Background: a brush roller of a pool robot needs a body between its two end hubs. Lengths are in mm from one hub face, angles from the brushes' seam.
- Hub faces are 323 apart. Each hub has a Ø50.8 spigot, 16 long, with four slots 3.9 wide at 45, 135, 225 and 315 degrees, and is cemented in.
- A stretched foam ring, 24 wide, sits at 156. A rubber brush, 137 long, wraps the body on each side of it.
- Brushes (bore Ø56) and ring (bore Ø54.6) have four grooves, 3.2 wide and reaching out to Ø58.4, at 0, 90, 180 and 270 degrees.
- Brushes button in with Ø4.9 studs, whose necks are 2.7 long, at 22, 58, 94 and 130 to each side of the ring's middle, 18 degrees to both sides of the seam.
- Bearings stand 415 apart. Worst case: 300 N at mid span, and 3.3 N m.
- Floods with pool water. 20,000 a year.

The section is the same from end to end, so extrusion gives it directly: a PVC tube, 56 mm outside and 51 mm inside, cut to 323 mm. PVC stands pool water and takes cement.

Torque goes through keys rather than through cement or friction. Four inner keys, 3 mm wide and 2 mm high, enter the hubs' slots; at 3.3 N m each carries about 34 N. Four outer keys, 1 mm high, hold the ring and brushes. They are set 45 degrees from the inner ones, to match the two sets of grooves.

After cutting, sixteen 5 mm holes are drilled for the brush studs. The 2.5 mm wall suits the studs' 2.7 mm necks.

Bending at mid span is 150 N x 207 mm = 31 N m. With two holes taken from the stressed side, the section modulus is about 4,800 mm³ and the stress 6.5 MPa. Three times that at a hole's edge is still below 20 MPa.

The model, in FreeCAD:

```python
"""Idle core."""

import FreeCAD as App
import Part
from FreeCAD import Vector

UP = Vector(0, 0, 1)
WEST = Vector(-1, 0, 0)
SIDES = (-1, 1)
RING_Y, RING_WIDE = -5.5, 24  # the foam ring's middle, from the middle of the core, and its width
CORE_D, CORE_BORE, KEYS, KEY_WIDE = 56, 51, 4, 3
STUD_D = 5
STUD_ANGLE = 18
STUDS = (10, 46, 82, 118)
HUB_Y = 161.5


def hole(at, d, length, way=UP):
    return Part.makeCylinder(d / 2, length, at, way)


def stud_places(heights):
    """On the core's outside, on both sides of a brush's seam, each with its way inward."""
    places = []
    for z in heights:
        for s in SIDES:
            turn = App.Rotation(UP, s * STUD_ANGLE)
            places.append((turn.multVec(Vector(CORE_D / 2, 0, z)), turn.multVec(WEST)))
    return places


def keyed_circle(r, tip, start=0):
    """A round face whose edge steps to the radius tip at each key."""
    half = KEY_WIDE / 2
    foot = (r**2 - half**2) ** 0.5
    step = 360 / KEYS
    edges = []
    for i in range(KEYS):
        angle = start + i * step
        turn = App.Rotation(UP, angle)
        a, b, c, d = [turn.multVec(Vector(x, y, 0)) for x, y in ((foot, -half), (tip, -half), (tip, half), (foot, half))]
        middle = App.Rotation(UP, angle + step / 2).multVec(Vector(r, 0, 0))
        end = App.Rotation(UP, angle + step).multVec(Vector(foot, -half, 0))
        edges += [Part.LineSegment(p, q).toShape() for p, q in ((a, b), (b, c), (c, d))]
        edges.append(Part.Arc(d, middle, end).toShape())
    return Part.Face(Part.Wire(edges))


def core_profile(length):
    """Extruded PVC tube with keys inside for the hubs and outside for the brushes"""
    outside = keyed_circle(CORE_D / 2, CORE_D / 2 + 1)
    inside = keyed_circle(CORE_BORE / 2, CORE_BORE / 2 - 2, 180 / KEYS)
    return outside.extrude(UP * length).cut(inside.extrude(UP * length))


def core_holes():
    return stud_places([HUB_Y + RING_Y + s * (RING_WIDE / 2 + z) for s in SIDES for z in STUDS])


length = 2 * HUB_Y

core = core_profile(length)
core = core.cut([hole(at - way, STUD_D, 5, way) for at, way in core_holes()])

result = core
Part.show(result)
```
